A pin holds the two halves of a lamp joint together and takes the hand nut that clamps them. Measure from the parting plane, plus towards the nut.

- Fixed half: face at -0.2 mm, M5 hole tapped to -9.6 mm. The pin stays fast here.
- Turning half: 6.0 mm bore, countersunk to 7 mm at its outer flat, at +7.5 mm. The pin centres it.
- To turn, the halves part by 0.4 mm. They must never part by more than 0.8 mm, even with the nut off.
- A washer 3.5 mm thick lies on the flat. It has a 5.3 mm hole and, underneath, a pocket 10.5 x 7 mm and 2.3 mm deep. It must turn with the pin, and still clamp when the teeth have worn.
- A 0.5 mm spring washer follows, then the nut: M5, tapped 7.8 mm deep.
- 360 N pull, 0.5 N m twist. Three per lamp, 1,800 a year.

The pin has four jobs along 25 mm, all of them round except one, so it is turned from free-cutting steel with two flats milled afterwards. Zinc plating is enough, as it is hidden in use.

An M5 end screws into the fixed half until the 5.95 mm shank seats on its face. High-strength threadlocker on this end keeps the pin from backing out when the nut is undone. An undercut of 3.8 mm lets the thread run out and the shoulder sit flat. It is the weakest section, and 360 N over 11.3 mm² is 32 MPa. The twist adds at most 46 MPa of shear.

The shank is the bearing for the turning half. Above it a 9 mm collar starts at 8.1 mm, which leaves 0.6 mm for the halves to part: enough for the teeth, and within the limit without a nut.

The collar's flats, 6.9 mm apart, key the washer's 7 mm pocket. At 1.3 mm thick the collar leaves 0.4 mm free above it, so the washer can follow wear before it touches.

The part in CadQuery (millimetres):

```python
"""Pivot screw."""

import cadquery as cq

BALL_FLAT = 7.5
TOOTH_H = 0.4
FACE_Z = -TOOTH_H / 2  # the fixed half's face, on which the shank seats
LIFT = 0.6  # how far the halves can part
DOME_T = 3.5
SPRING_T = 0.5
HUB_AT = BALL_FLAT + DOME_T + SPRING_T
HUB_IN = 5.5
PIVOT_D = 5
PIVOT_BORE = 6
PIVOT_PLAY = 0.05
ROOT_IN = 8
UNDERCUT_D = 3.8
UNDERCUT_L = 1.5
KEY_D = 9
KEY_T = 1.3
KEY_W = 7
KEY_PLAY = 0.1
KEY_AT = BALL_FLAT + LIFT
PIVOT_TIP = HUB_AT + HUB_IN


def ring(outer, inner, height):
    return cq.Workplane("XY").circle(outer / 2).circle(inner / 2).extrude(height)


def pivot_blank():
    blank = (
        cq.Workplane("XY", origin=(0, 0, -ROOT_IN))
        .circle(PIVOT_D / 2)
        .extrude(ROOT_IN + PIVOT_TIP)
        .edges("%CIRCLE")
        .chamfer(0.5)
    )
    shoulder = (
        cq.Workplane("XY", origin=(0, 0, FACE_Z))
        .circle((PIVOT_BORE - PIVOT_PLAY) / 2)
        .extrude(KEY_AT - FACE_Z)
    )
    key = cq.Workplane("XY", origin=(0, 0, KEY_AT)).circle(KEY_D / 2).extrude(KEY_T)
    return blank.union(shoulder).union(key)


screw = (
    pivot_blank()
    .cut(ring(PIVOT_BORE, UNDERCUT_D, UNDERCUT_L).translate((0, 0, FACE_Z - UNDERCUT_L)))
    .intersect(cq.Workplane("XY").box(2 * KEY_D, KEY_W - KEY_PLAY, 3 * PIVOT_TIP))
)

result = screw
```
